An indoor service robot of about 45 kg rides partly on two swivel castors at its rear. This part carries both and stands on four posts on the floor plate.

Datum: midway between the castor centres; x rearward, y sideways.
- Castors at (0, ±100), under the part, each with a 60 mm square plate and four M6 holes on a 48 mm square. Their screws go in from below, and the upper side can't be reached with a spanner once built in.
- Post ends, 12.7 mm across and tapped M5, at (-10, ±166) and (16, ±34).
- Worst load: the robot pulled back onto these castors, 225 N up through each wheel, 23 mm off its swivel axis.
- A curved cover closes in behind: stay within 195 mm of the centre line at x = 0 and 160 mm at x = 34.
- Indoor use; 60 a year.

Everything it mates with lies in one plane, so it is a flat laser-cut plate with no bends, in 3.04 mm mild steel, powder-coated.

Each castor hangs almost midway between two posts that are 132 mm apart across the robot. With the wheel trailing towards one post, that post takes 225 / 2 + 225 x 23 / 132 = 152 N. At the castor's nearer screws, 42 mm away, this bends the plate with 6.4 N m. The weakest section is beside the 36 mm window over the castor, where 32 mm of width is left: 6,400 / (32 x 3.04² / 6) = 130 MPa, against a yield of 235.

The eight castor holes are 8.7 mm, for M6 clinch nuts pressed in from above, so the screws need no spanner on top. The post holes are 5.5 mm. The plate reaches 176 mm either side beside the castors and narrows to about 130 at its rear edge, following the cover.

The model, in OpenSCAD:

```openscad
// Castor shelf. The origin lies on the robot's centre line, 206 mm ahead of the point midway between the castors; the underside is at z = 0.

$fn = 96;

SIDES = [-1, 1];
PLATE = 3.04;  // 11-gauge steel
CLEAR = 5.5;  // clearance hole for M5 screws
CLINCH_HOLE = 8.7;  // M6
CASTOR_HOLES = 48;
REAR_CASTOR = [206, 100];
CASTOR_SEAT = 68;
CASTOR_WINDOW = 36;
SHELF_HALF = 176;
SHELF_POSTS = [for (p = [[196, 166], [222, 34]], side = SIDES) [p.x, side * p.y]];
CORNER = 12;

x = REAR_CASTOR.x;
y = REAR_CASTOR.y;
seat = CASTOR_SEAT / 2;

// The four corners of a rectangle about the origin.
function grid(across, along) = [for (i = SIDES, k = SIDES) [i * across / 2, k * along / 2]];

function pair(x, y) = [for (side = SIDES) [x, side * y]];

function about(centres, points) = [for (c = centres, p = points) c + p];

// A closed outline, from the corners of its half on +y.
function both_sides(right) = concat(
    right,
    [for (i = [len(right) - 1 : -1 : 0]) [right[i].x, -right[i].y]]
);

module holes(places, d) {
    for (p = places)
        translate(p) circle(d = d);
}

module shelf() {
    linear_extrude(PLATE)
        difference() {
            offset(r = CORNER) offset(delta = -CORNER)
                polygon(both_sides([
                    [x - seat, SHELF_HALF],
                    [x, SHELF_HALF],
                    [x + seat, y + seat]
                ]));
            holes(concat(pair(x, y), [[x, 0]]), CASTOR_WINDOW);
            holes(about(pair(x, y), grid(CASTOR_HOLES, CASTOR_HOLES)), CLINCH_HOLE);
            holes(SHELF_POSTS, CLEAR);
        }
}

shelf();
```
